- Carries a servo motor beside a ball screw and backs their belt case. Datum: screw axis x 0, z 46 above the bed; body face y 0.
- Body: M6 at x ±52, z 41, 62; M4 at x ±78, z 10. A bearing retainer's rim, 68 across, stands out 6.7 round the axis.
- Motor at x 132.5, z 46, sliding 5 in and 2 out; M6 on 90, pilot 70 level with y 0. Its pulley, 47 across, must pass through.
- Belt pulls 350 N, 25.5 from the body face.
- Guard: rim 267 × 90 round x 49, z 46; M4 posts at x −74.5, 172.5, z 28, 64.
- Tension block: M4 at x 172.5, z 37.5, 54.5.
- Air hole at x 71, z 60; earth stud, 7 hexagon, at x 66, z 8.
- A strip clamp, 110 wide, overhangs y 0 by 1 from z 83.5.
- 600 a year.

The plate must keep both shafts parallel under the belt's pull. I mill it from 6061 flat bar, 12 thick and 267 × 90 like the guard's rim. The seat and the 68 bore that centres it on the retainer are cut in one set-up.

At the motor's window 36 of the height remains, 11 thick behind the pilot's relief. The belt bends it with 350 × 19.5 = 6,800 N·mm, which gives 6,800 / 726 = 9 MPa, so strength has plenty in hand.

The window is 54 high and lengthened by the 7 of slide, so the motor goes in with its pulley already fitted. Four slots of the same travel take its screws. The relief, 1 deep, keeps the pilot from rubbing.

Screw heads are sunk on the belt's side, and those for the posts on the back. A pocket 2 deep clears the strip clamp by 1. A 10 mm hole lets air pass, and another lets the earth stud reach the body past the anodised plate.

The part in FreeCAD (millimetres):

```python
"""Pulley plate."""

import math
import FreeCAD as App
import Part
from FreeCAD import Vector

PITCH = {3: 0.5, 4: 0.7, 5: 0.8, 6: 1, 8: 1.25}
CORE = {3: 2.5, 4: 3.3, 5: 4.2, 6: 5, 8: 6.8}
CLEAR = {3: 3.4, 4: 4.5, 5: 5.5, 6: 6.6}
COUNTERBORE = {3: 6.5, 4: 8, 5: 9.5, 6: 11}
MOTOR_M = 6
END_M = 4
ROD_M = 4
CASE_M = 6
JACK_M = 4
AXIS_Z = 46
STRIP_W, STRIP_Z, STRIP_PLAY = 110, 83.5, 0.4
CLAMP_W = 20
CLAMP_R = 2
RETAINER_D = 68
PLATE_X = 84.5
PLATE_Z = 1
END_SCREW_LOW = (78, 10)
CASE_W = 267
CASE_H = 90
CASE_PLATE_T = 12
CASE_X = CASE_W / 2 - PLATE_X  # its middle
POST_PITCH = (247, 36)
CASE_BOLT_X = 52
CASE_BOLT_Z = (41, 62)
CLAMP_RELIEF = 2
TAKE_UP = (-5, 2)  # the motor's way in its slots
WINDOW_D, PILOT_RELIEF_D, PILOT_RELIEF = 54, 71, 1
VENT_X, VENT_Z, VENT_D = 71, 60, 10  # the suction reaches the belt case beside the fixed housing
JACK_BLOCK_PITCH = 17
JACK_BLOCK_THREAD = 7.5
JACK_X = CASE_X + POST_PITCH[0] / 2
EARTH_X = 66
EARTH_Z = 8
STUD_HOLE = 10
BELT_PITCH = 5
BELT_TEETH = 83
PULLEY_TEETH = 30
MOTOR_X = (BELT_TEETH - PULLEY_TEETH) * BELT_PITCH / 2
MOTOR_CIRCLE = 90
SLIDE_L, SLIDE_X = TAKE_UP[1] - TAKE_UP[0], MOTOR_X + sum(TAKE_UP) / 2
FAR = Vector(0, 1, 0)
NEAR = Vector(0, -1, 0)
SIDES = (-1, 1)


def on_circle(d, angles=(45, 135, 225, 315)):
    return [(d / 2 * math.cos(math.radians(a)), d / 2 * math.sin(math.radians(a))) for a in angles]


def row(pitch, count, middle=0):
    return [middle + pitch * (k - (count - 1) / 2) for k in range(count)]


LOW_SCREWS = [(s * END_SCREW_LOW[0], END_SCREW_LOW[1]) for s in SIDES]
CASE_BOLTS = [(s * CASE_BOLT_X, z) for s in SIDES for z in CASE_BOLT_Z]
POSTS = [(x, z) for x in row(POST_PITCH[0], 2, CASE_X) for z in row(POST_PITCH[1], 2, AXIS_Z)]
JACK_BLOCK_SCREWS = [(JACK_X, z) for z in row(JACK_BLOCK_PITCH, 2, AXIS_Z)]


def head_room(m):
    return m + 0.5


def slot(x, z, length, d, depth):
    """A slot along x, sunk from y = 0 toward the drive end; length is between the centres of its ends."""
    r = d / 2
    left, right = x - length / 2, x + length / 2
    a, b = Vector(left, 0, z - r), Vector(right, 0, z - r)
    c, e = Vector(right, 0, z + r), Vector(left, 0, z + r)
    wire = Part.Wire([
        Part.LineSegment(a, b).toShape(),
        Part.Arc(b, Vector(right + r, 0, z), c).toShape(),
        Part.LineSegment(c, e).toShape(),
        Part.Arc(e, Vector(left - r, 0, z), a).toShape(),
    ])
    return Part.Face(wire).extrude(NEAR * depth)


def bored(mouths, way, d, depth):
    return [Part.makeCylinder(d / 2, depth, Vector(*at), way) for at in mouths]


def drilled(mouths, way, d, depth):
    """Blind holes that end in the drill's point."""
    points = [Part.makeCone(d / 2, 0, 0.3 * d, Vector(*at) + way * depth, way) for at in mouths]
    return bored(mouths, way, d, depth) + points


def tapped(mouths, way, m, depth):
    """Blind threads, drilled three pitches deeper."""
    return drilled(mouths, way, CORE[m], depth + 3 * PITCH[m]) + bored(mouths, way, m, depth)


def counterbored(mouths, way, m, sink, depth):
    return bored(mouths, way, COUNTERBORE[m], sink) + bored(mouths, way, CLEAR[m], depth)


plate = Part.makeBox(CASE_W, CASE_PLATE_T, CASE_H, Vector(-PLATE_X, -CASE_PLATE_T, PLATE_Z))

cuts = bored([(0, 0, AXIS_Z)], NEAR, RETAINER_D, CASE_PLATE_T)  # H7
cuts += bored([(VENT_X, 0, VENT_Z)], NEAR, VENT_D, CASE_PLATE_T)
cuts += bored([(EARTH_X, 0, EARTH_Z)], NEAR, STUD_HOLE, CASE_PLATE_T)

# the motor slides to tension the belt
cuts.append(slot(SLIDE_X, AXIS_Z, SLIDE_L, WINDOW_D, CASE_PLATE_T))
for x, z in on_circle(MOTOR_CIRCLE):
    cuts.append(slot(SLIDE_X + x, AXIS_Z + z, SLIDE_L, CLEAR[MOTOR_M], CASE_PLATE_T))

# relief for the motor's pilot
cuts.append(slot(SLIDE_X, AXIS_Z, SLIDE_L, PILOT_RELIEF_D, PILOT_RELIEF))

# relief for the strip clamp
relief_w = STRIP_W + 2 * STRIP_PLAY
relief = Part.makeBox(relief_w, CLAMP_W, PLATE_Z + CASE_H - STRIP_Z, Vector(-relief_w / 2, -CLAMP_RELIEF, STRIP_Z))
upright = [e for e in relief.Edges if e.BoundBox.ZLength > 1]
cuts.append(relief.makeFillet(CLAMP_R, upright))

cuts += counterbored([(x, -CASE_PLATE_T, z) for x, z in CASE_BOLTS], FAR, CASE_M, head_room(CASE_M), CASE_PLATE_T)
cuts += counterbored([(x, -CASE_PLATE_T, z) for x, z in LOW_SCREWS], FAR, END_M, head_room(END_M), CASE_PLATE_T)
cuts += counterbored([(x, 0, z) for x, z in POSTS], NEAR, ROD_M, head_room(ROD_M), CASE_PLATE_T)
cuts += tapped([(x, -CASE_PLATE_T, z) for x, z in JACK_BLOCK_SCREWS], FAR, JACK_M, JACK_BLOCK_THREAD)

for tool in cuts:
    plate = plate.cut(tool)

result = plate.removeSplitter()
Part.show(result)
```
